This is the last link of a hand-moved arm, between an elbow and a turning load plate 355 mm away. At the elbow it fits a fork 32 mm high inside, with a 3.4 mm thrust washer, 42 mm across, on each face, and a 20 mm pin that must turn with it. The washers are faced to suit the arm's plate. The fork's inner wall is 56 mm wide, lies 36.5 mm from the pin's axis and should stop the swing at 105 degrees either way. At the far end two flanged bearings enter from above and below, 32 mm in diameter and 10 mm long, with 50 mm collars; they need grease. The load is 100 kg at the plate's axis, 370 N·m at the elbow with the arm's own weight. Twenty a year are wanted.

The fork and its washers leave 25.2 mm, so the arm is cut by laser from 25 mm S355 plate. Rolled plate can be 1 mm over, so each arm is measured and its washers are faced until it enters the fork with 0.2 mm of play. Both pivots are then bored in one set-up, which keeps them parallel.

At the pin's bore, the weakest section, 36 mm of width remains: 370,000 / (36 × 25² / 6) = 99 MPa. The plate end sags about 1 mm under 100 kg.

The shank is 56 mm wide with a round end. Its straight sides meet the fork's wall at 105 degrees, so the arm is its own stop. The far eye is 78 mm across, which supports the 50 mm collars and leaves 23 mm round the bore. Fillets of 40 mm blend it into the shank.

An M8 hole in the elbow end takes a set screw against the pin. An M6 hole in the tip leads grease into the 5 mm space between the bearings. Long edges are rounded to 2 mm for the hands.

CAD program (FreeCAD, mm):

```python
"""Forearm."""

import math

import FreeCAD as App
import Part
from FreeCAD import Vector

ARM_L, ARM_W, ARM_T, ARM_EYE, ARM_EDGE = 355, 56, 25, 78, 2
PIN_D = 20
PIN_SET_M = 8
ARM_BLEND = 40
SWIVEL_BUSH_D = 32
NIPPLE_M = 6
X, Z = Vector(1, 0, 0), Vector(0, 0, 1)


def bore(d, start, end, at=Vector(0, 0, 0), axis=Z):
    """Cutter for a round hole, from start to end along the axis."""
    return Part.makeCylinder(d / 2, end - start, at + axis * start, axis)


def below(p):
    """The same point on the other side of the arm's centre line."""
    return Vector(p.x, -p.y, p.z)


# Blend between the straight side and the eye, tangent to both
eye = Vector(ARM_L, 0, 0)
blend_y = ARM_W / 2 + ARM_BLEND
blend_x = ARM_L - math.sqrt((ARM_EYE / 2 + ARM_BLEND) ** 2 - blend_y ** 2)
blend = Vector(blend_x, blend_y, 0)
on_side = Vector(blend_x, ARM_W / 2, 0)
on_eye = eye + (blend - eye).normalize() * (ARM_EYE / 2)
on_blend = blend + (on_side + on_eye - blend * 2).normalize() * ARM_BLEND
end = Vector(0, ARM_W / 2, 0)

outline = Part.Wire([
    Part.LineSegment(below(end), below(on_side)).toShape(),
    Part.Arc(below(on_side), below(on_blend), below(on_eye)).toShape(),
    Part.Arc(below(on_eye), Vector(ARM_L + ARM_EYE / 2, 0, 0), on_eye).toShape(),
    Part.Arc(on_eye, on_blend, on_side).toShape(),
    Part.LineSegment(on_side, end).toShape(),
    Part.Arc(end, Vector(-ARM_W / 2, 0, 0), below(end)).toShape(),
])
arm = Part.Face(outline).extrude(Vector(0, 0, ARM_T))
arm = arm.translated(Vector(0, 0, -ARM_T / 2))
arm = arm.makeFillet(ARM_EDGE, [e for e in arm.Edges if abs(e.CenterOfMass.z) > 1])
arm = arm.cut(bore(PIN_D, -ARM_T, ARM_T))
arm = arm.cut(bore(SWIVEL_BUSH_D, -ARM_T, ARM_T, eye))
arm = arm.cut(bore(PIN_SET_M, -ARM_W, 0, axis=X))
arm = arm.cut(bore(NIPPLE_M, ARM_L, ARM_L + ARM_EYE, axis=X))

result = arm
Part.show(result)
```
